- Holds one swinging blade under a mower's disc and acts as its pivot.
- Datum: the disc's flat underside.
- Blade: 0.6 mm thick, hole 6.2 mm. It must swing freely and fold back when it meets a stone.
- Thread in the disc: an M4 brass insert 5 mm across, flush with the underside and 6 mm deep. The hole goes on to 8.5 mm.
- At 3,000 rpm the blade pulls sideways with 17 N.
- The head faces the ground, among grass and grit.
- Blades are changed from below with a hexagon key.
- Six to a mower: 360,000 a year.

The screw must be tight while the blade stays loose, so a shoulder does the clamping. It is 6 mm across and 1.2 mm long: the blade keeps 0.2 mm of play in its hole and 0.6 mm along the axis.

The 10 mm head overlaps the blade's hole by 1.9 mm all round. It is 2.6 mm high and bevelled toward the ground, with a 3 mm hexagon socket 2 mm deep.

Under the shoulder the shank narrows to 3.1 mm, so no thread run-out keeps the shoulder off the disc. Even there 17 N makes only about 2 MPa of shear. The thread ends 7 mm deep, 1.5 mm short of the far end of the hole, which runs right through the disc's boss.

Tightening alone doesn't keep the screw from working loose while the blade knocks on it, and a lost screw throws the blade. So the thread comes with a nylon locking patch, not drawn, from 2 to 5 mm below the shoulder, where the insert grips it. The patch wears each time the screw is taken out, so every new blade must get a new screw.

At this number the screw is headed from stainless wire and its thread rolled. Only the relief is turned, before the rolling: it is narrower than the thread's blank of about 3.5 mm, and a heading die can't form such a neck.

The model, in FreeCAD:

```python
"""Blade screw, drawn head up; on the mower its head points down. z = 0 lies on the disc's underside."""

import math

import FreeCAD as App
import Part
from FreeCAD import Vector

BLADE_SOCKET = (3, 2)
BLADE_SCREW = [(0, -7), (1.6, -7), (2, -6.6), (2, -1.2), (1.55, -1.2), (1.55, 0), (3, 0), (3, 1.2), (5, 1.2), (5, 2.6), (4, 3.8), (0, 3.8)]  # M4 with a relief; z = 0 is its shoulder. A nylon patch, not drawn, locks the thread from z = -2 to -5

profile = [Vector(x, 0, z) for x, z in BLADE_SCREW]
screw = Part.Face(Part.makePolygon(profile + profile[:1])).revolve(Vector(0, 0, 0), Vector(0, 0, 1), 360)

top = BLADE_SCREW[-1][1]
radius = BLADE_SOCKET[0] / 2 / math.cos(math.pi / 6)
corners = [Vector(radius * math.cos(i * math.pi / 3), radius * math.sin(i * math.pi / 3), top) for i in range(6)]
socket = Part.Face(Part.makePolygon(corners + corners[:1])).extrude(Vector(0, 0, -BLADE_SOCKET[1]))

result = screw.cut(socket)
Part.show(result)
```
